The plunger rod of a dental syringe links a barbed tip in front to a thumb ring's hub behind. Its front end face is the datum.

The tip has an M2.5 x 0.45 male shank, 4 mm long, and a 5.2 mm collar that locks on the datum face at 0.3 Nm; it gets replaced when blunt. The rod slides in two reamed guides, 4.0 mm across and 2 mm long, and should fall under its own weight. At the forward stop the hub's front face rests on a cap 81.2 mm behind the datum. The hub's seat for the rod lies 0.3 mm inside that face, in a 4.5 mm recess, followed by an M3 x 0.35 blind thread ending 4 mm from the seat. It locks at 0.4 Nm.

Push 60 N, pull 40 N. Alkaline washing, steam at 134 °C. 10,000 a year.

Free sliding depends on one true diameter, so I start from centreless-ground 304 bar at 3.9 mm. That leaves 0.1 mm of play in the guides. The push gives at most 60 / 7.0 = 9 MPa, in the wall round the front thread.

From the datum to the rear shoulder is 81.5 mm: the 81.2 mm to the cap plus the 0.3 mm recess. Behind it an M3 stud, 3.5 mm long, stays clear of the blind thread's end. A relief 2.5 mm across and 1 mm long lets the hub reach the shoulder. At 0.4 Nm the preload is about 400 / (0.2 x 3) = 670 N, or 136 MPa in that relief.

The front is tapped M2.5 to 4.9 mm and drilled deeper, so the 4 mm shank never bottoms and the collar locks on the face. The wall round the thread is 0.7 mm.

The model, in CadQuery:

```python
"""Rod."""

from math import radians, tan
import cadquery as cq

SINK = 0.1
RELIEF_W = 1
DRILL_ANGLE = 118
GUIDE_D = 4
ROD_D, ROD_L = GUIDE_D - 0.1, 81.5  # centreless-ground bar
STUD_D = 3
STUD_L = 3.5
SHANK_D, SHANK_PITCH, SHANK_L = 2.5, 0.45, 4  # M2.5 into the rod, locked on the collar at 0.3 Nm; a blunt harpoon is changed
STUD_RELIEF_D = 2.5
SOCKET_THREAD_L, SOCKET_L = SHANK_L + 2 * SHANK_PITCH, SHANK_L + 5 * SHANK_PITCH


def turned(*corners):
    """A body of revolution about z through corners (diameter, z)."""
    return (
        cq.Workplane("XZ")
        .polyline([(d / 2, z) for d, z in corners])
        .close()
        .revolve(360, (0, 0), (0, 1))
    )


def point(d):
    """The length of a drill's point."""
    return d / 2 / tan(radians(DRILL_ANGLE / 2))


relief, end, tap_drill = ROD_L + RELIEF_W, ROD_L + STUD_L, SHANK_D - SHANK_PITCH
rod = turned((0, 0), (ROD_D, 0), (ROD_D, ROD_L), (STUD_RELIEF_D, ROD_L), (STUD_RELIEF_D, relief), (STUD_D, relief), (STUD_D, end), (0, end))
socket = turned((0, 0), (SHANK_D, 0), (SHANK_D, SOCKET_THREAD_L), (tap_drill, SOCKET_THREAD_L), (tap_drill, SOCKET_L),
                (0, SOCKET_L + point(tap_drill)))

result = (
    rod.cut(socket)
    .faces(">Z").edges().chamfer((STUD_D - STUD_RELIEF_D) / 2)
    .faces("<Z").edges(cq.selectors.RadiusNthSelector(0)).chamfer(SINK)
)
```
